Background: a 10 mm piston rod is held against a bracket at the back of a welding head, and this part draws it tight from behind.

Requirements:
- The bracket is 8 mm thick with an 8.2 mm hole.
- On its far side a collar with a 6.6 mm hole spaces the rod's end 2.5 mm off the bracket. The rod is tapped M6, 12 mm deep.
- The rod must stay free to settle sideways by about 0.2 mm while the joint is being tightened.
- It pulls on this part with up to 245 N, reversing 30 times a minute.
- A fitter tightens it with an open spanner from behind.
- It sits in the open, among spatter and oil.
- 400 are needed a year.

A screw with a large head does the whole job in one piece. It is turned from stainless 303 bar, which needs no coating in the open, and the spanner flats are milled afterwards.

The head is 21 across and 7 thick, so it covers the 8.2 mm hole with a wide ring. Six flats, 19 across, are cut only 2.5 mm deep at the rear; the full round stays where it clamps.

A 7.8 mm pilot fills the hole with 0.2 mm of play all round, which is the sideways freedom asked for. It is 7.5 long, shorter than the bracket is thick, so it never reaches the collar.

Then come a 2 mm relief and the M6 thread, which enters the rod by 10 mm and stops 2 mm short of the thread's end. The relief is the weakest place: 4.6 mm across, 245/16.6 = 15 MPa from the pull.

Tightening loads it far more. With a friction of 0.15, thread and head together turn 3 N·m into a clamp of about 3000/1.7 = 1760 N, seven times the pull. That is 106 MPa in the relief, and with 58 MPa of twist √(106² + 3 × 58²) = 146 MPa, against a yield of about 240 MPa. A 19 mm spanner can easily twist the neck off, so the fitter uses an open-ended torque spanner set to 3 N·m. Thread lock on the M6 keeps the reversing load from working it loose.

The part in build123d (millimetres):

```python
"""Rod cap."""

from build123d import *

RELIEF_W, RELIEF_OUT, RELIEF_IN = 2, 1.4, 0.4  # thread relief: width, under an outer thread, over an inner one
LEAD = 0.5  # lead-in chamfer
BREAK = 0.3  # broken edge
BRACKET_Y = (0.5, 8.5)
ROD_CAP_D, ROD_CAP_Y, ROD_CAP_FLATS, ROD_CAP_FLAT_L = 21, -6.5, 19, 2.5
ROD_CAP_PILOT_D, ROD_CAP_M, ROD_CAP_END = 7.8, 6, 21
FRONT = (0, 1, 0)


def section(*corners):
    """Half section of a round piece from (diameter, station) or (diameter, station, chamfer). The first station is the piece's origin."""
    points = [Vector(c[0] / 2, c[1] - corners[0][1]) for c in corners]
    outline = []
    for before, here, after, corner in zip(points[-1:] + points, points, points[1:] + points[:1], corners):
        outline += [here + (other - here).normalized() * corner[2] for other in (before, after)] if len(corner) > 2 else [here]
    return Face(Wire.make_polygon(outline))


def relief(m, y, inner=False):
    """Corners of the relief of a thread of size m, from station y forward."""
    d = m + RELIEF_IN if inner else m - RELIEF_OUT
    return (d, y), (d, y + RELIEF_W)


def spanner_flats(af, y, sides=2, turn=0):
    """Flats between the stations y, measured from the piece's origin."""
    with BuildSketch(Plane.XZ.offset(-y[0])) as waste:
        with PolarLocations(af / 2, sides, turn):
            Rectangle(af / 2, 2 * af, align=(Align.MIN, Align.CENTER))
    extrude(waste.sketch, y[1] - y[0], dir=FRONT, mode=Mode.SUBTRACT)


head_end, pilot_end = BRACKET_Y[0], BRACKET_Y[1] - LEAD
with BuildPart() as cap:
    revolve(section((0, ROD_CAP_Y), (ROD_CAP_D, ROD_CAP_Y, BREAK), (ROD_CAP_D, head_end, BREAK), (ROD_CAP_PILOT_D, head_end),
                    (ROD_CAP_PILOT_D, pilot_end, LEAD), *relief(ROD_CAP_M, pilot_end), (ROD_CAP_M, pilot_end + RELIEF_W),
                    (ROD_CAP_M, ROD_CAP_END, LEAD), (0, ROD_CAP_END)), Axis.Y)
    spanner_flats(ROD_CAP_FLATS, (0, ROD_CAP_FLAT_L), sides=6)

result = cap.part
```
